I need the top plate of a welded lifting carriage. Take y forward from the rear face of the carriage's back plate, x from its middle, in mm.

The back plate is 20 thick. The side plates' inner faces are at x ±373 and their front edges at y 265. Two inner cheeks stand at x ±70 to ±82. The side plates rise past your plate; back plate and cheeks end at a height that leaves you 12 below the underside of a bolted flange.

That flange covers the rear of your plate as far as y 130. Its four M12 bolts come from above, at x ±205 and ±296, y 90.

A guide tube, 140 square with 16 corners and 1% tolerance, rises through with its rear face at y 170. It pushes backward at this level with up to 185 kN, partly taken by the cheeks. Outdoor machine, 40 a year.

The plate ties back, sides, cheeks and guide tube together at the level where the tube pushes hardest. I use 12 mm S355, the height available, laser-cut flat and tapped in a jig.

The tube stands in a notch open to the front, 143 mm wide with 14 mm corners. Its rear face lies directly on the notch's edge, so the push goes in by contact and not through a weld alone. Between its corners the tube's face is 108 mm wide. Even if the plate took all 185 kN, the edge would see 185,000 / (108 × 12) = 143 MPa. The 3 mm of spare width accepts tube at the top of its tolerance, and weld fills it.

The plate spans x ±373. It starts at y 10 and ends at y 255, so that the back plate and the sides stand out by 10 mm and give room for fillet welds. The four M12 threads are cut straight through it; no nuts are needed under it.

The part in CadQuery (millimetres):

```python
"""Carriage roof: x from its middle, z up from its underside; the back plate's rear face, y 0 in the brief, is at BACK_Y = 825 here."""

import cadquery as cq


def both(*points):
    """Points and their mirror images, as one outline that runs round."""
    return [*points, *[(-x, y) for x, y in reversed(points)]]


def grid(xs, ys):
    return [(x, y) for x in xs for y in ys]


STOCK_Y = 805
STOCK_T = 20
FLANGE_BOLTS = grid((-296, -205, 205, 296), (915,))
BACK_Y = STOCK_Y + STOCK_T
CARRIAGE_X = 373
SIDE_Y = (811, 1090)
ROOF_T = 12
POST_Y = 1065
GUIDE = (140, 8, 16)
TUBE_ROOM, TUBE_CORNER = 3, 14  # the notch takes tube 1% over size with corners from R14; the tube lies on the notch's rear edge and the weld fills the rest

notch = (GUIDE[0] + TUBE_ROOM) / 2
notch_y = POST_Y - GUIDE[0] / 2

result = (
    cq.Workplane("XY")
    .polyline(both((CARRIAGE_X, BACK_Y + 10), (CARRIAGE_X, SIDE_Y[1] - 10), (notch, SIDE_Y[1] - 10), (notch, notch_y)))
    .close()
    .extrude(ROOF_T)
    .edges("|Z")
    .edges(cq.selectors.BoxSelector((-notch - 1, notch_y - 1, -1), (notch + 1, notch_y + 1, ROOF_T + 1)))
    .fillet(TUBE_CORNER)
    .faces(">Z")
    .workplane(origin=(0, 0, 0))
    .pushPoints(FLANGE_BOLTS)
    .hole(12)
)
```
